- Two of these, on opposite sides of a piston, keep it from turning with the ball screw that drives it.
- Datum: the piston's axis. Each runs in a lengthwise groove of an anodised aluminium barrel: 10 mm wide, floor at 33.5 mm, floor corners rounded 0.5 mm. The barrel's bore is 63 mm.
- Each sits in a pocket of the piston, milled to the block's outline plus 0.06 mm, with its floor at 27.5 mm and an M3 thread in the middle. The piston's radius is 31.1 mm.
- Along the piston there are 24.5 mm between the grooves for guide ring and magnet. A grease groove round the piston, 3 mm wide and 1.5 mm deep, crosses both pockets in the middle and feeds the blocks' flanks.
- The pair takes 5.6 N m in either direction while sliding at up to 500 mm/s. That is the motor's peak, for starting and braking; the lasting torque is 1.9 N m.
- The piston may turn by no more than half a degree.
- Greased and replaceable; 800 a year.

Half a degree at about 32 mm radius is 0.28 mm of total play. A block 9.8 mm wide would leave 0.2 mm. With the pocket's 0.06 mm that makes 0.47 degrees. But this holds only at nominal sizes: 0.02 mm would be left for tolerances and wear, and such a block milled 0.05 mm too narrow would gain that play in the groove and again in the pocket, and already let the piston turn by 0.64 degrees. So the block's width is 0.1 mm under the groove as measured on the delivered profile, within 0.02 mm: 9.9 mm for a groove of 10 mm. The piston's designer is asked for a pocket 0.06 mm wider than the block, at 9.96 mm, also within 0.02 mm. The narrowest block in the widest pocket then has 0.12 + 0.1 = 0.22 mm of play. That makes about 0.39 degrees when new, and leaves 0.06 mm for wear and for a groove that widens along the barrel. The measured width is kept with each delivery of profile, so that spare blocks are milled to it too.

It is 5.7 mm high, so its top stays 0.3 mm off the groove's floor and only the flanks work. They touch over about 1.8 mm of height. With 22 mm of length and 2 mm corner radii, 18 mm of that is straight. Each block takes 5.6 / (2 x 0.032) = 88 N, or 2.7 MPa, which acetal stands as a pressure. Wear and heat go by pressure times speed: at 500 mm/s that is 1.35 MPa m/s while starting or braking, and a third of it, 0.45, at the lasting torque. Dry acetal takes only about 0.1 for long, so the blocks live by their grease. How long they last on it is open: a cylinder must run at full load and speed before the greasing interval is set.

The pocket carries the side force; the M3 screw only holds the block down. Its countersink sets the head 0.3 mm below the top, away from the groove. The corner radii let a 4 mm cutter make the pocket. The block is milled from sheet, with the top edges chamfered.

The model, in CadQuery:

```python
"""Anti-rotation block 75.

z = 0 is its underside, which lies on the pocket's floor, 27.5 mm from the piston's axis; z points away from that axis, and y runs along the piston.
"""

import cadquery as cq

CLEARANCE = {2.5: 2.9, 3: 3.4, 4: 4.5, 5: 5.5, 6: 6.6, 8: 9}
SMALL_EDGE = 0.3
SLIDER_LENGTH = 22
SLIDER_CORNER = 2
SLIDER_PLAY = 0.1  # under the groove as measured on the delivered profile, within 0.02
SLIDER_GAP = 0.3
SLIDER_SCREW = 3
SLIDER_SCREW_SUNK = 0.3
SLIDER_COUNTERSINK = 2.24 * SLIDER_SCREW + 2 * SLIDER_SCREW_SUNK  # ISO 10642

track, track_floor = 10, 33.5  # anti-rotation grooves in the bore
slider_floor = 27.5
slider_height = track_floor - SLIDER_GAP - slider_floor

slider = (
    cq.Workplane("XY")
    .rect(track - SLIDER_PLAY, SLIDER_LENGTH)
    .extrude(slider_height)
    .edges("|Z")
    .fillet(SLIDER_CORNER)
    .faces(">Z")
    .edges()
    .chamfer(SMALL_EDGE)
    .faces(">Z")
    .workplane(origin=(0, 0, slider_height))
    .cskHole(CLEARANCE[SLIDER_SCREW], SLIDER_COUNTERSINK, 90)
)

result = slider
```
